Hinge pin for one side of the wrist joint in a child's prosthetic hand. It is pushed in from the skin side. All depths are from the floor of its head recess, going outward.

- Recess: 9.5 × 5.8 mm, 1.4 deep. Nothing may stand out of it toward the skin.
- Forearm shell: 6.7 mm bore, 0 to 3.1. The pin doesn't turn here.
- Palm shell: 6.9 mm bore, 3.5 to 8.5. It swings by 30° on the pin.
- Retaining cap: 6.0 mm bore, 8.8 to 14.0, then a 7.9 mm counterbore to 15.8. The cap may sit at any angle, and the pin may not stand out of it.
- Load: 135 N across the pin; none along it.
- Fitted by hand without tools; 100 a year.

The load crosses the pin between the two shells, 3.1 to 3.5 mm from the recess floor, so the pin must be solid there. The spring for snapping into the cap has to come further out.

The shank is 6.5 mm, giving 0.4 mm of play in the palm shell. The slit ends 6.0 mm from the recess floor, so the crossing plane has about 30 mm² of solid PLA: 135 / 30 = 4.5 MPa of shear. Beyond it are two legs, 1.5 mm thick and 8.2 long. Each barb catches 0.35 mm behind the cap's ledge, a strain of 3 × 1.5 × 0.35 / (2 × 8.2²) = 1.2 % going in.

The neck in the cap is 5.4 mm over its flats and 5.8 mm across its rounded corners, so the cap can sit at any angle. The 9.1 × 5.4 mm head keys into the recess and ends flush. The pin is printed solid on a flat, 5.4 mm over both flats, so that the legs bend along the layers.

The part in FreeCAD (millimetres):

```python
"""Wrist pin, along Y: the floor of the head recess is y = 0, and outward is -Y."""

import math

import FreeCAD as App
import Part
from FreeCAD import Vector

PLAY = 0.4  # on every running diameter
SNUG = 0.2  # on a push fit
LEAD = 0.4  # lead-in chamfers
PIN_D = 5
WRIST_PIN_D = 6.5
FLATS = {PIN_D: 4.2, WRIST_PIN_D: 5.4}  # over a pin's flats, on which it is printed, and over its legs
LEG, LEG_LONG = 1.5, 8.2  # each of the two springing legs: thickness and length
SPLIT = 1.6  # at the nose: the barbs can close by 1.2, and need 0.7
CATCH = 0.35  # of each barb behind its ledge; a leg is strained under 1.2 % going in, and yields at a pull of 90 N on the pin
BARB_LONG, BARB_LAND, BARB_RAMP = 1.6, 0.3, 25
HEAD_WIDER = 2.6
END_PLAY = 0.2
POCKET = 1.4  # depth of the head pockets
CAP_HIGH = 7
CAP_BORE = 6  # its ledge runs all round
COUNTERBORE = BARB_LONG + END_PLAY
NECK = CAP_HIGH - COUNTERBORE  # length of a seat's narrow end; the barbs spring through it, and pass the running bores freely
PALM_HALF = 38
INSIDE_HALF = 33
CUFF_HALF = INSIDE_HALF - PLAY
CUFF_WALL = 4.5
SLIDE = 0.3


def both_sides(half):
    """Corners of one side, after their mirror images; the first coordinate changes sign."""
    return [(-y, *rest) for y, *rest in reversed(half)] + half


def oblong(r, flats):
    """A disc at y = 0, cut to two flats."""
    z = flats / 2
    x = math.sqrt(r**2 - z**2)
    a, b, c, e = Vector(x, 0, -z), Vector(x, 0, z), Vector(-x, 0, z), Vector(-x, 0, -z)
    return Part.Face(Part.Wire([
        Part.Arc(a, Vector(r, 0, 0), b).toShape(),
        Part.LineSegment(b, c).toShape(),
        Part.Arc(c, Vector(-r, 0, 0), e).toShape(),
        Part.LineSegment(e, a).toShape(),
    ]))


def pin_head(d):
    """The outline of a pin's oblong head."""
    return oblong((d + HEAD_WIDER) / 2, FLATS[d])


def pin_barb(shoulder):
    """The barb on +X. It stands CATCH out of the seat's neck."""
    r = CAP_BORE / 2
    land, end = shoulder - BARB_LAND, shoulder - BARB_LONG
    tip = r - (BARB_LONG - BARB_LAND) * math.tan(math.radians(BARB_RAMP))
    points = [(shoulder, 0), (shoulder, r), (land, r), (end, tip), (end, 0), (shoulder, 0)]
    profile = Part.Face(Part.makePolygon([Vector(CATCH, y, z) for y, z in points]))
    return profile.revolve(Vector(CATCH, 0, 0), Vector(0, 1, 0), 180)


WRIST_SEAT = CUFF_HALF - CUFF_WALL + POCKET
CAP_SEAT = PALM_HALF + SLIDE
WRIST_GRIP = CAP_SEAT + CAP_HIGH - COUNTERBORE - WRIST_SEAT
d = WRIST_PIN_D
grip = WRIST_GRIP
head = POCKET

outer, shoulder = FLATS[d] / 2, -grip - END_PLAY
inner, root, end = outer - LEG, shoulder + LEG_LONG, shoulder - BARB_LONG

shank = grip - NECK - END_PLAY
pin = oblong(d / 2, FLATS[d]).extrude(Vector(0, -shank, 0))
# round behind the barbs: a wrist cap may turn
neck = Part.makeCylinder((CAP_BORE - SNUG) / 2, -shoulder - shank, Vector(0, -shank, 0), Vector(0, -1, 0))
barb = pin_barb(shoulder)
pin = pin.multiFuse([neck, barb, barb.mirror(Vector(0, 0, 0), Vector(1, 0, 0))])

# flats, legs and the slit with its round root
ramp_top = root + d / 2 * 0.6 / (d / 2 - outer)  # the ramp above the legs leaves the pin's side at the root
corners = both_sides([(d, end), (d, shoulder), (outer, shoulder), (outer, root - 0.6), (d, ramp_top), (d, 0)])
outline = Part.makePolygon([Vector(x, y, -outer) for x, y in corners + corners[:1]])
pin = pin.common(Part.Face(outline).extrude(Vector(0, 0, 2 * outer)))

corners = both_sides([(SPLIT / 2, end), (inner, shoulder), (inner, root - inner)])
points = [Vector(x, y, -d) for x, y in corners]
sides = Part.makePolygon(points)
arc = Part.Arc(points[-1], Vector(0, root, -d), points[0]).toShape()
slit = Part.Face(Part.Wire(sides.Edges + [arc])).extrude(Vector(0, 0, 2 * d))
pin = pin.cut(slit)

pin = pin.fuse(pin_head(d).extrude(Vector(0, head, 0))).removeSplitter()
pin = pin.Solids[0]
result = pin.makeChamfer(LEAD, [e for e in pin.Edges if e.CenterOfMass.y > head - 0.01])
Part.show(result)
```
